A robot's forearm must come off its elbow by hand for transport, and go back on only one way. The elbow ends in a hub 134 mm across; from its axis and outer face, three 10 mm pins stand 11 high on an 82 circle at 90, 205 and 335°, three M10 studs for hand nuts stand on the same circle at 30, 150 and 270°, and cable plugs 18 mm across come out of its middle. The forearm is a box tube 80 x 80 that crosses with its axis 125 mm above the hub's axis and 43 out from its face, a separate cap is screwed down on this piece and bonded over the tube's outer half, without pinching it, for a guide slides inside, the upper arm's cover sweeps past 15 mm behind the hub's face, the forearm's own cover, 3 thick, runs between with its outside 13 mm behind that face and is held by an M4 screw 56 mm forward of the hub's axis and 150 above it, and the joint passes 437 Nm, 841 at peak; 30 a year.

This piece has to turn pin forces into a firm hold on a thin-walled tube. It is milled from a 6061 block, from both sides.

A 12 mm web lies on the hub. Its 10.1 holes slip over the pins by hand, and 11 mm holes leave the studs free, so the pins alone carry torque. At 841 Nm each takes about 6.8 kN, or 62 MPa over 11 mm, which 6061 stands. A 34 mm hole lets the plugs through.

The tube lies in a channel 40 deep, half its depth, and 180 long. Box tube as sold strays by several tenths: were every channel 80.2 wide, a tube of 80.5 would be 0.3 too wide to go in. So each tube is measured first, where it will lie, and the sides of its channel are milled last, to 0.2 over its greatest width there, which leaves room for adhesive. The model shows 80.2, for a tube of true size. The cap's designer is asked to finish each cap to the same width, and to the tube's measured height less 39.8, so that cap and channel together are 0.2 higher than the tube. With a tube of true size the channel's walls are 12.9 thick; they hold six M5 threads for the cap. Its floor is 12 thick and reaches 9 mm behind the hub's face, beside the hub, which leaves 6 mm to the upper arm's cover. The forearm's cover takes 3 of these, with 1 free inside it and 2 outside, and its M4 screw goes into the floor.

CAD program (FreeCAD, mm):

```python
"""Saddle. The origin is on the hub's axis, 14 behind its outer face; x runs forward along the tube, y up toward it and z outward."""

import math
import FreeCAD as App
import Part
from FreeCAD import Vector

DRIVE_PIN = 10
BIG_OUT = 135
FOREARM_SIDE_SCREW = [(56, 150)]
FOREARM_Y = 125
FOREARM_Z = 57
OUTER_TUBE = 80
SADDLE_LENGTH = 180
SADDLE_WALL = 13
ELBOW_HUB = 14
SADDLE_WEB = 12
SADDLE_HOLE = 34
SADDLE_STUD = (10, 40)
HUB_PCD, HUB_PIN_ANGLES, HUB_STUD_ANGLES = 82, (90, 205, 335), (30, 150, 270)  # the pins are uneven, so that the forearm goes on one way only
SADDLE_SCREWS = [(x, s * (OUTER_TUBE + SADDLE_WALL) / 2) for x in (-75, 0, 75) for s in (-1, 1)]
PITCH = {3: 0.5, 4: 0.7, 5: 0.8, 6: 1, 8: 1.25, 10: 1.5, 12: 1.75}
ORIGIN = [(0, 0)]


def polar(r, angle, at=(0, 0)):
    return (at[0] + r * math.cos(math.radians(angle)), at[1] + r * math.sin(math.radians(angle)))


def wrap(circles, z):
    """The outline that a band takes round circles (x, y, r), listed anticlockwise."""
    pairs = list(zip(circles, circles[1:] + circles[:1]))
    out = [math.degrees(math.atan2(b[1] - a[1], b[0] - a[0]) - math.acos((a[2] - b[2]) / math.dist(a[:2], b[:2]))) for a, b in pairs]
    edges = []
    for (a, b), before, after in zip(pairs, out[-1:] + out, out):
        sweep = (after - before) % 360
        start, middle, end = (Vector(*polar(a[2], before + sweep * k / 2, a), z) for k in range(3))
        edges.append(Part.Arc(start, middle, end).toShape())
        edges.append(Part.LineSegment(end, Vector(*polar(b[2], after, b), z)).toShape())
    return Part.Face(Part.Wire(edges))


def rounds(points, d, z0, z1):
    """Cutters for round holes."""
    return [Part.makeCylinder(d / 2, z1 - z0, Vector(*p, z0)) for p in points]


def tapped(points, m, mouth, end):
    """Cutters for blind threads from mouth down to end; the tap drill goes three pitches further."""
    core = round(m - PITCH[m], 1)
    floor = end - 3 * PITCH[m]
    tip = 0.182 * core
    cutters = []
    for p in points:
        thread = Part.makeCylinder(m / 2, mouth - end, Vector(*p, end))
        drill = Part.makeCylinder(core / 2, end - floor, Vector(*p, floor))
        point = Part.makeCone(0, core / 2, tip, Vector(*p, floor - tip))
        cutters.append(thread.multiFuse([drill, point]))
    return cutters


SADDLE_FLOOR, SADDLE_WIDTH = FOREARM_Z - OUTER_TUBE / 2, OUTER_TUBE + 2 * SADDLE_WALL
HUB_PINS, HUB_STUDS = ([polar(HUB_PCD / 2, angle) for angle in angles] for angles in (HUB_PIN_ANGLES, HUB_STUD_ANGLES))

x, y, web = SADDLE_LENGTH / 2 - 4, FOREARM_Y - SADDLE_WIDTH / 2, ELBOW_HUB + SADDLE_WEB
plate = wrap([(0, 0, BIG_OUT / 2), (x, y + 4, 4), (-x, y + 4, 4)], ELBOW_HUB).extrude(Vector(0, 0, SADDLE_WEB))

block = Part.makeBox(SADDLE_LENGTH, SADDLE_WIDTH, FOREARM_Z - 5, Vector(-SADDLE_LENGTH / 2, y, 5))
block = block.makeFillet(4, [e for e in block.Edges if e.BoundBox.ZLength > 1])
part = plate.fuse(block).removeSplitter()

channel = OUTER_TUBE + 0.2  # drawn for a tube of true size; each is finished 0.2 over the measured width of its own tube
part = part.cut(Part.makeBox(2 * SADDLE_LENGTH, channel, FOREARM_Z - SADDLE_FLOOR, Vector(-SADDLE_LENGTH, FOREARM_Y - channel / 2, SADDLE_FLOOR)))

holes = rounds(ORIGIN, SADDLE_HOLE, ELBOW_HUB, web)  # the forearm's two plugs pass it
holes += rounds(HUB_PINS, DRIVE_PIN + 0.1, ELBOW_HUB, web)
holes += rounds(HUB_STUDS, SADDLE_STUD[0] + 1, ELBOW_HUB, web)
holes += rounds(FOREARM_SIDE_SCREW, 4, 5, SADDLE_FLOOR)
holes += tapped([(x, y + FOREARM_Y) for x, y in SADDLE_SCREWS], 5, FOREARM_Z, FOREARM_Z - 13)

result = part.cut(holes)
Part.show(result)
```
